The module is pushed against the flat wall of the tool's front end and must seal softly round each of its two wafer openings. This part carries the seal, so we need 120 a year.

It goes on the front face of a valve housing, 445 wide and 290 high. Datum: the middle of that face. The housing has M5 threads at x ±212 and z 70, 0 and −100, and a pocket of 386 x 180 behind. Between x ±205.5 its face ends at z ±124; above and below that lie the bonnets of the door actuators, 0.5 mm further back. Wafers and hands pass within z ±46 and x ±160.

The seal is a bought rubber gasket with a D section, 9 mm wide and 20 high, joined into a rectangle of 460 x 266 mm outside with 45 mm corners. It is glued on. It must lie flat all round, and nothing may stand out beyond its base, or it would touch the wall when the gasket is squeezed. Only clean air at room pressure on both sides.

The gasket needs a flat, even base, and the screw heads have to disappear below it. Both follow from one shape: a shallow tray with a raised rim.

The frame is milled from ground 6061-T6 plate, 10 mm thick, so the gasket's face is flat from the start. Its outline is the gasket's own, 460 x 266 mm with 45 mm corners. A rim 9 mm wide is left at full height, and inside it the plate is cut down to 3 mm. Button-head M5 screws then lie within the 7 mm recess, clear of the wall.

The window is 386 mm wide, like the pocket behind it, but only 124 high. That still leaves 16 mm above and below the hands' path, and the floor round it braces the rim. The rim overhangs the housing by 7.5 mm at each side, which 10 mm of plate carries easily. Along the top and bottom its full 9 mm stands free before the bonnets. No screw holds the floor down there, so the gasket's push twists each of these bars between the side screws, 424 mm apart. Even 2 N on each mm of gasket, 4.5 mm out from the housing's edge, makes 9 N mm a mm. With a torsion constant of about 1700 mm⁴ that turns the bar's middle by 9 x 424² / (8 x 26000 x 1700) = 0.0046, or 0.3 degrees. The rim's outer edge gives by 0.04 mm and the floor lifts by 0.3 mm at the window, which neither the gasket nor the 7 mm recess minds. Two 5.5 mm holes lie low in the floor. They end on the housing's solid face and serve nothing there, so they can be left out.

CAD program (FreeCAD, mm):

```python
"""Docking frame."""

import FreeCAD as App
import Part
from FreeCAD import Vector

POCKET_W = 386
POCKET_R = 22
DOCK_W, DOCK_H, DOCK_R, DOCK_T, DOCK_FLOOR, WINDOW_H = 460, 266, 45, 10, 3, 124
GASKET_W = 9
DOCK_SCREWS = [(x, z) for x in (-212, 212) for z in (70, 0, -100)]
CLEAR = {3: 3.4, 4: 4.5, 5: 5.5, 6: 6.6, 8: 9, 10: 11, 12: 13.5, 16: 17.5, 20: 22}
OVER = 1  # overshoot of the cutting tools


def block(width, height, radius, y_min, y_max):
    """A rounded rectangle in XZ, centred on the Y axis, from y_min to y_max."""
    box = Part.makeBox(width, y_max - y_min, height, Vector(-width / 2, y_min, -height / 2))
    corners = [e for e in box.Edges if e.BoundBox.YLength > (y_max - y_min) / 2]
    return box.makeFillet(radius, corners)


def holes(at, d, depth):
    """Cylinders through a floor of the given depth behind y = 0."""
    return [Part.makeCylinder(d / 2, depth + 2 * OVER, Vector(x, OVER, z), Vector(0, -1, 0)) for x, z in at]


frame = block(DOCK_W, DOCK_H, DOCK_R, -DOCK_T, 0)
frame = frame.cut(block(DOCK_W - 2 * GASKET_W, DOCK_H - 2 * GASKET_W, DOCK_R - GASKET_W, -DOCK_T - OVER, -DOCK_FLOOR))
frame = frame.cut(block(POCKET_W, WINDOW_H, POCKET_R, -DOCK_T - OVER, OVER))
frame = frame.cut(holes(DOCK_SCREWS, CLEAR[5], DOCK_FLOOR))
frame = frame.cut(holes([(x, -118) for x in (-127, 127)], 5.5, DOCK_FLOOR))  # idle: the housing's face closes them behind

result = frame.removeSplitter()
Part.show(result)
```
